Middle of a tool changer's robot-side half: the lock's air cylinder, and the way through for tool air. Heights z from the coupling face, angles from +x.

- 80 mm cylinder; piston enters from behind, loose seal 81 mm, resting at z −39.5; 0.68 MPa.
- Flange 119 × 14 flush in front, cover at z −49, each on an 84 × 1.5 O-ring.
- Radius 50: M8 every 60° from 0°; M3 at 150°/330°; 10 mm dowels, front 220°, rear 30°.
- 8 mm pins, radius 51.75, 90°/272.5°, to z −27, clamped sideways at −20.5.
- Rear: 125 mm recess up to z −46.5; M5 every 60° from 15°, radius 53.
- Outlets 10 mm, cones 21, radius 76: 0/20/40/140/160/180/200/220°, from Rc3/8. Lock air: Rc1/8, 340°/320°.
- Sighting slots: 128°/232°.
- Contact block, y −76: M4 at x/z ±24.8/−8, ±29.5/−30; 3 mm pegs ±12/−3.2; gasket 48.6 wide, z −5.7 to −36.3.
- 500 yearly.

The M8 screws pass through and clamp this piece between its neighbours, so the tool never pulls on it. Aluminium 6061-T6 keeps the largest piece light. It is turned from bar, milled, drilled round the rim in an indexing jig, and anodised.

An outside of 178 mm leaves about 2 mm of face beyond the outlets' cones. Two flats, 152 mm apart, seat the contact block and give the pins' set screws a short way in. The rim ports lie at z −27, which leaves 10.7 mm of metal between their threads and the rear shoulder.

Slanted 3.5 mm drillings take the lock air to the two ends of the cylinder. The rear one would cut the piston's seal on its way in, so the bore opens there to 81.2 mm, wider than the loose seal, and a 20° ramp closes it down to 80 just behind the seal's resting place.

The O-ring grooves fit between the bore and the M8 holes, with 2 mm left to the holes. The spigot is 124.94 mm, to enter the 125 mm recess.

CAD program (CadQuery, mm):

```python
"""Body."""

import math
import cadquery as cq


class Thread:
    def __init__(self, d, pitch, drill, tapped=0, drilled=0):
        self.d, self.pitch, self.drill, self.tapped, self.drilled = d, pitch, drill, tapped, drilled


class Round:
    def __init__(self, d, length):
        self.d, self.length = d, length


class FaceGroove:
    def __init__(self, inside, outside, depth):
        self.inside, self.outside, self.depth = inside, outside, depth


EDGE, LEAD_IN = 0.4, 0.8  # broken edges; chamfers where pieces go together
PLAY = 0.06  # comes off each pilot; anodising takes back up to 0.03
DRILL_POINT = 140
BODY_D, FLATS = 178, 152
BODY_H = 46
SPIGOT_D, SPIGOT_H = 125, 3  # goes into an adapter; screws and pin as ISO 9409-1-100-6-M8
BORE = 80  # the air cylinder
REAR = -BODY_H - SPIGOT_H
RELIEF_D, RELIEF_Z, SEAL_RAMP = 81.2, REAR + 6, 20  # lets the piston's seal pass the lock drilling on its way in
BOLT_R = 50
BOLTS = 6
BOLT_HOLE = 9
PORT_R, PORT_HOLE, PORT_CONE, PORT_Z = 76, 10, 21, -27
PORT_ANGLES = (0, 20, 40, 140, 160, 180, 200, 220)
PORT_THREAD = Thread(16.66, 1.337, 15, 18, 22)  # Rc3/8 to ISO 7-1 at its gauge diameter, without its taper
LOCK_THREAD = Thread(9.73, 0.907, 8.7, 8.5, 12)  # Rc1/8 likewise
LOCK_ANGLE, UNLOCK_ANGLE = 340, 320
AIRWAY_D, AIRWAY_START, LOCK_Z, UNLOCK_Z = 3.5, 6, REAR + 3.7, -18  # slanted drillings: where they leave the ports' axes and meet the bore
SIGHT_ANGLES, SIGHT_W, SIGHT_L, SIGHT_H = (128, 232), 3.2, 4.2, 5  # slots that line up with the tool plate's
FACE_GROOVE = FaceGroove(83, 87, 1.1)
FLANGE_D = 119
FLANGE_T = 14
KEEPERS = 2
KEEPER_ANGLE = 150
KEEPER_THREAD = Thread(3, 0.5, 2.5, 7, 9)
DOWEL_ANGLE = 220
DOWEL_L = 30
DOWEL_PRESS = 9.97
DOWEL_VENT = 4
PIN_R = 51.75
PIN_ANGLES = (90, 272.5)
PIN_DEPTH = 27
PIN_POCKET = 8.1
PIN_NECK_Z = -20.5
SET_THREAD = Thread(5, 0.8, 4.2)
SET_MOUTH = Round(5.5, 9)
COVER_T = 4
COVER_SCREW_R = 53
COVER_SCREW_ANGLE = 15
COVER_THREAD = Thread(5, 0.8, 4.2, 10, 13)
STEP_ANGLE = 30
STEP_BIG = Round(10, 14)
LUG_SCREW_X = 24.8
LUG_SCREW_Z = -8
LUG_THREAD = Thread(4, 0.7, 3.3, 12, 15)
EAR_X = 29.5
EAR_Z = -30
GASKET_W, GASKET_TOP, GASKET_BOTTOM, GASKET_BEVEL, GASKET_ROUND = 48.6, -5.7, -36.3, 6.6, 4  # the gasket's pocket in the flat
GASKET_SUNK = 1
BLOCK_PEG_X, BLOCK_PEG_Z, BLOCK_PEG_D, BLOCK_PEG_L = 12, -3.2, 3, 3


def sin(angle):
    return math.sin(math.radians(angle))


def cos(angle):
    return math.cos(math.radians(angle))


def tan(angle):
    return math.tan(math.radians(angle))


def polar(r, angle, z=0):
    return (r * cos(angle), r * sin(angle), z)


def radial(r, angle, z):
    """A workplane on a radius, with its own z pointing outward and its own x pointing down."""
    return cq.Workplane(cq.Plane(polar(r, angle, z), (0, 0, -1), polar(1, angle)))


def on_flat(x, z, side):
    """A workplane on the body's flat at +y or -y, with its own z pointing outward."""
    return cq.Workplane(cq.Plane((x, side * FLATS / 2, z), (1, 0, 0), (0, side, 0)))


def chamfered(corners):
    """The points of an outline whose corners are (r, z), or (r, z, chamfer)."""
    points = []
    for k, (r, z, *size) in enumerate(corners):
        for other in (corners[k - 1], corners[(k + 1) % len(corners)]) if size else ():
            part = size[0] / math.dist((r, z), other[:2])
            points.append((r + (other[0] - r) * part, z + (other[1] - z) * part))
        points += [] if size else [(r, z)]
    return points


def turned(points):
    """A shape turned about z, from the (r, z) points of its half section."""
    return cq.Workplane("XZ").polyline(points).close().revolve(360, (0, 0, 0), (0, 1, 0))


def drill_point(d, depth):
    """The tip of a drill whose full diameter reaches the depth."""
    return (0, -depth - d / 2 / tan(DRILL_POINT / 2))


def dowel_hole(d, depth):
    r = d / 2
    return turned([(0, 0), (r + EDGE, 0), (r, -EDGE), (r, -depth), drill_point(d, depth)])


def threaded(thread, mouth):
    return turned(mouth + [
        (thread.d / 2, -thread.tapped), (thread.drill / 2, -thread.tapped),
        (thread.drill / 2, -thread.drilled), drill_point(thread.drill, thread.drilled)])


def tapped_hole(thread):
    return threaded(thread, [(0, 0), (thread.d / 2, 0)])


def rim_port(thread):
    """A tapped hole with a lead-in that runs on outside the rim."""
    r = thread.d / 2
    return threaded(thread, [(0, LEAD_IN), (r + 2 * LEAD_IN, LEAD_IN), (r, -LEAD_IN)])


def cut_at(body, places, tool):
    """The body with the tool cut into it at each point of a workplane."""
    shape = tool.val()
    return body.cut(places.eachpoint(lambda loc: shape.moved(loc), True))


def face_groove(body, groove, plane):
    return body.cut(plane.circle(groove.outside / 2).circle(groove.inside / 2).extrude(-groove.depth))


PINS = [polar(PIN_R, a) for a in PIN_ANGLES]
LUGS, EARS = [(side * LUG_SCREW_X, LUG_SCREW_Z) for side in (-1, 1)], [(side * EAR_X, EAR_Z) for side in (-1, 1)]
DOWEL_HOLE_DEPTH, STEP_HOLE_DEPTH = DOWEL_L - FLANGE_T + 1.5, STEP_BIG.length - COVER_T + 0.6
BODY_SECTION = [
    (FLANGE_D / 2, 0, EDGE), (BODY_D / 2, 0, EDGE), (BODY_D / 2, -BODY_H, EDGE), (SPIGOT_D / 2 - PLAY / 2, -BODY_H),
    (SPIGOT_D / 2 - PLAY / 2, REAR, EDGE), (RELIEF_D / 2, REAR, EDGE / 2), (RELIEF_D / 2, RELIEF_Z), (BORE / 2, RELIEF_Z + (RELIEF_D - BORE) / 2 / tan(SEAL_RAMP)),
    (BORE / 2, -FLANGE_T, EDGE), (FLANGE_D / 2, -FLANGE_T)]


def gasket_corners():
    """Anticlockwise, seen from the contact block."""
    x = GASKET_W / 2
    half = [(x, GASKET_BOTTOM), (x, GASKET_TOP - GASKET_BEVEL), (x - GASKET_BEVEL, GASKET_TOP)]
    return half + [(-x, z) for x, z in half[::-1]]


def airway(angle, z):
    """Start, direction and length of the drilling from a lock port to the bore."""
    start, end = cq.Vector(*polar(BODY_D / 2 - AIRWAY_START, angle, PORT_Z)), cq.Vector(*polar(BORE / 2, angle, z))
    return start, (end - start).normalized(), (end - start).Length + 1.5


top_face = cq.Workplane("XY")
flange_seat = cq.Workplane("XY", origin=(0, 0, -FLANGE_T))
robot_face = cq.Workplane(cq.Plane((0, 0, REAR), (1, 0, 0), (0, 0, -1)))  # seen from below, so angles run the other way

body = turned(chamfered(BODY_SECTION))
flat = (  # the flats
    cq.Workplane("YZ")
    .polyline([
        (FLATS / 2 - 2 * EDGE, EDGE), (FLATS / 2, -EDGE), (FLATS / 2, EDGE - BODY_H), (FLATS / 2 - 2 * EDGE, -EDGE - BODY_H),
        (BODY_D, -EDGE - BODY_H), (BODY_D, EDGE)])
    .close()
    .extrude(BODY_D, both=True)
)
body = body.cut(flat).cut(flat.mirror("XZ"))
for angle in SIGHT_ANGLES:
    x, y, _ = polar(BODY_D / 2, angle)
    body = body.cut(cq.Workplane("XY").moveTo(x, y).slot2D(2 * SIGHT_L, SIGHT_W, angle).extrude(-SIGHT_H))

# tool air: a cone for the tool plate's rubber bushing, down to a port in the rim
body = (
    body.copyWorkplane(top_face)
    .pushPoints([polar(PORT_R, a) for a in PORT_ANGLES])
    .cskHole(PORT_HOLE, PORT_CONE, 90, -PORT_Z)
)
for angle in PORT_ANGLES:
    body = cut_at(body, radial(BODY_D / 2, angle, PORT_Z), rim_port(PORT_THREAD))

# lock and unlock air
for angle, z in ((LOCK_ANGLE, LOCK_Z), (UNLOCK_ANGLE, UNLOCK_Z)):
    body = cut_at(body, radial(BODY_D / 2, angle, PORT_Z), rim_port(LOCK_THREAD))
    start, along, length = airway(angle, z)
    body = body.cut(cq.Workplane(obj=cq.Solid.makeCylinder(AIRWAY_D / 2, length, start, along)))

# under the flange
body = face_groove(body, FACE_GROOVE, flange_seat)
body = body.copyWorkplane(flange_seat).polarArray(BOLT_R, 0, 360, BOLTS).hole(BOLT_HOLE)
body = cut_at(body, flange_seat.polarArray(BOLT_R, KEEPER_ANGLE, 360, KEEPERS), tapped_hole(KEEPER_THREAD))
dowel = [polar(BOLT_R, DOWEL_ANGLE)]
body = cut_at(body, flange_seat.pushPoints(dowel), dowel_hole(DOWEL_PRESS, DOWEL_HOLE_DEPTH))
body = body.copyWorkplane(flange_seat).pushPoints(dowel).hole(DOWEL_VENT)
body = (
    body.copyWorkplane(flange_seat)
    .pushPoints(PINS)
    .cskHole(PIN_POCKET, PIN_POCKET + 2 * EDGE, 90, PIN_DEPTH - FLANGE_T)
)

# robot side
body = face_groove(body, FACE_GROOVE, robot_face)
body = cut_at(body, robot_face.polarArray(COVER_SCREW_R, -COVER_SCREW_ANGLE, 360, BOLTS), tapped_hole(COVER_THREAD))
body = (
    body.copyWorkplane(robot_face)
    .pushPoints([polar(BOLT_R, -STEP_ANGLE)])
    .cskHole(STEP_BIG.d, STEP_BIG.d + 2 * EDGE, 90, STEP_HOLE_DEPTH)
)

# in the flats: the pins' set screws, and the contact block's screws, pegs and gasket
for x, y, _ in PINS:
    body = (
        body.copyWorkplane(on_flat(x, PIN_NECK_Z, math.copysign(1, y)))
        .cboreHole(SET_THREAD.d, SET_MOUTH.d, SET_MOUTH.length, FLATS / 2 - abs(y))
    )
block_face = on_flat(0, 0, -1)
body = cut_at(body, block_face.pushPoints(LUGS + EARS), tapped_hole(LUG_THREAD))
body = cut_at(
    body,
    block_face.pushPoints([(side * BLOCK_PEG_X, BLOCK_PEG_Z) for side in (-1, 1)]),
    dowel_hole(BLOCK_PEG_D, BLOCK_PEG_L + 1),
)
gasket = (
    block_face
    .polyline(gasket_corners())
    .close()
    .extrude(-GASKET_SUNK)
    .edges("|Y")
    .fillet(GASKET_ROUND)
)
body = body.cut(gasket)

result = body
```
